This wheel turns a motor's drive through 90° in a greased toy-car gearbox, and passes it to a spur wheel. It spins on a fixed 2 mm steel pin at 3,000 rpm and carries 5.3 N mm at stall.

Heights are from the motor axis, which crosses the pin at right angles.

- Motor pinion: nylon, 10 teeth, module 0.5, tip radius 3, covering 7 to 11.5 mm from the pin. This wheel lies below it and is driven at 3.2:1.
- Spur wheel: nylon, 36 teeth, module 0.5, shifted -0.3, axis 12 mm away, from -1.55 to +0.8. Reduction 3:1.
- Output shaft: runs through the spur wheel on the same axis and on past this wheel's disc, 5.6 mm across there.
- Housing: thrust seat at -7.0, 4.8 mm across. A fixed collar stays 9.6 mm or more from the pin.
- Next wheel on the pin: hub face at +1.7, 4.4 mm across, with a moulding gate just outside it.

We need 24,000 a year.

Both mating gears are nylon, so this one is acetal: unlike plastics wear less on each other. Moulding forms both sets of teeth in one piece.

A ratio of 3.2 on 10 teeth needs 32 crown teeth. They stand on an 18 mm disc between radii 7.8 and 8.95, all within the pinion's length. The disc can't grow: its edge clears the output shaft by 12 - 9 - 2.8 = 0.2 mm. Their tips are at -2.05, which clears the spur wheel's back by 0.5 mm. Their roots, at -3.15, clear the pinion's tips by 0.15 mm.

The spur pinion has 12 teeth, shifted +0.3 to match its mate, from -1.75 to +1.0. A 7.4 mm collar backs its teeth. The front hub runs on to +1.6, which holds the next wheel's gate 0.7 mm off these teeth and leaves 0.1 mm of end play.

The back hub ends at -6.9, also with 0.1 mm of play. Three ribs on it reach out to radius 4.2. The gate sits on the end of one, outside the thrust seat. The bore is 2.15 mm.

CAD program (FreeCAD, mm):

```python
"""Crown wheel."""

import math
import FreeCAD as App
import Part
from FreeCAD import Vector

MODULE, PRESSURE_ANGLE, THINNING = 0.5, 20, 0.06
PINION = 10
CROWN = 32
CROWN_PINION = 12
SECOND = 36
SECOND_PINION = 18
THIRD = 30
TOOTH_FORMS = {PINION: (0, 1, 1.25), CROWN_PINION: (0.3, 1.3, 1.25), SECOND: (-0.3, 1, 1.55), SECOND_PINION: (0, 1.2, 1.45), THIRD: (0, 1.2, 1.45)}
PIN_D = 2
PIN_PLAY = 0.15
CROWN_HUB, CROWN_BACK, CROWN_ROOT, CROWN_TIP, CROWN_COLLAR, CROWN_TOP = -6.9, -4.35, -3.15, -2.05, -1.75, 1.0
CROWN_INNER_R, CROWN_OUTER_R, CROWN_COLLAR_D = 7.8, 9, 7.4
GEAR_HUB_D = 4.4
HUB_RIBS = 3
HUB_RIB_T = 1.2
HUB_RIB_R = 4.2
CROWN_THRUST = CROWN_TOP + 0.6  # a short hub keeps the third wheel's gate 0.7 off the crown wheel's pinion
ORIGIN, Z_AXIS = Vector(0, 0, 0), Vector(0, 0, 1)


def polar(r, degrees):
    return Vector(r * math.cos(math.radians(degrees)), r * math.sin(math.radians(degrees)), 0)


def teeth(count, turn=0.0):
    """Involute teeth; turn is in pitches."""
    pitch_r = MODULE * count / 2
    shift, tip, depth = TOOTH_FORMS[count]
    base_r, tip_r, root_r = pitch_r * math.cos(math.radians(PRESSURE_ANGLE)), pitch_r + tip * MODULE, pitch_r - depth * MODULE
    thickness = MODULE * (math.pi / 2 + 2 * shift * math.tan(math.radians(PRESSURE_ANGLE))) - THINNING
    start_r = max(base_r, root_r + 0.1)

    def involute(r):
        angle = math.acos(min(1, base_r / r))
        return math.tan(angle) - angle

    def half(r):
        return math.degrees(thickness / (2 * pitch_r) + involute(pitch_r) - involute(max(r, start_r)))

    radii = (root_r, start_r, (start_r + tip_r) / 2, tip_r)
    edges = []
    for k in range(count):
        middle = 360 * (k + turn) / count
        up = [polar(r, middle - half(r)) for r in radii]
        down = [polar(r, middle + half(r)) for r in reversed(radii)]
        following = polar(root_r, middle + 360 / count - half(root_r))
        edges += [
            Part.LineSegment(up[0], up[1]).toShape(),
            Part.Arc(*up[1:]).toShape(),
            Part.LineSegment(up[3], down[0]).toShape(),
            Part.Arc(*down[:3]).toShape(),
            Part.LineSegment(down[2], down[3]).toShape(),
            Part.LineSegment(down[3], following).toShape(),
        ]
    return Part.Face(Part.Wire(edges))


def toothed(count, bottom, top, turn=0.0):
    return teeth(count, turn).translated(Vector(0, 0, bottom)).extrude(Vector(0, 0, top - bottom))


def ribbed_hub(bottom, top):
    hub = Part.makeCylinder(GEAR_HUB_D / 2, top - bottom, Vector(0, 0, bottom))
    y = HUB_RIB_T / 2
    x = HUB_RIB_R - y
    a, b, c, d = Vector(0, -y, bottom), Vector(x, -y, bottom), Vector(x, y, bottom), Vector(0, y, bottom)
    outline = Part.Wire([
        Part.LineSegment(a, b).toShape(),
        Part.Arc(b, Vector(HUB_RIB_R, 0, bottom), c).toShape(),
        Part.LineSegment(c, d).toShape(),
        Part.LineSegment(d, a).toShape(),
    ])
    rib = Part.Face(outline).extrude(Vector(0, 0, top - bottom))
    ribs = [rib.rotated(ORIGIN, Z_AXIS, 360 * k / HUB_RIBS) for k in range(HUB_RIBS)]
    return hub.multiFuse(ribs).removeSplitter()


sections = []
for r, root, tip in ((CROWN_INNER_R, 0.56, 0.23), (CROWN_OUTER_R - 0.05, 0.76, 0.13)):
    corners = [(-root, CROWN_ROOT), (root, CROWN_ROOT), (tip, CROWN_TIP), (-tip, CROWN_TIP), (-root, CROWN_ROOT)]
    sections.append(Part.makePolygon([Vector(r, y, z) for y, z in corners]))
tooth = Part.makeLoft(sections, True, True)

crown = ribbed_hub(CROWN_HUB, CROWN_BACK)
parts = []
for d, bottom, top in ((2 * CROWN_OUTER_R, CROWN_BACK, CROWN_ROOT), (CROWN_COLLAR_D, CROWN_ROOT, CROWN_COLLAR), (GEAR_HUB_D, CROWN_COLLAR, CROWN_THRUST)):
    parts.append(Part.makeCylinder(d / 2, top - bottom, Vector(0, 0, bottom)))
for k in range(CROWN):
    parts.append(tooth.rotated(ORIGIN, Z_AXIS, (180 + 360 * k) / CROWN))
parts.append(toothed(CROWN_PINION, CROWN_COLLAR, CROWN_TOP, 0.5))
crown = crown.multiFuse(parts)
hole = Part.makeCylinder((PIN_D + PIN_PLAY) / 2, CROWN_THRUST - CROWN_HUB + 2, Vector(0, 0, CROWN_HUB - 1))
crown = crown.cut(hole).removeSplitter()

result = crown
Part.show(result)
```
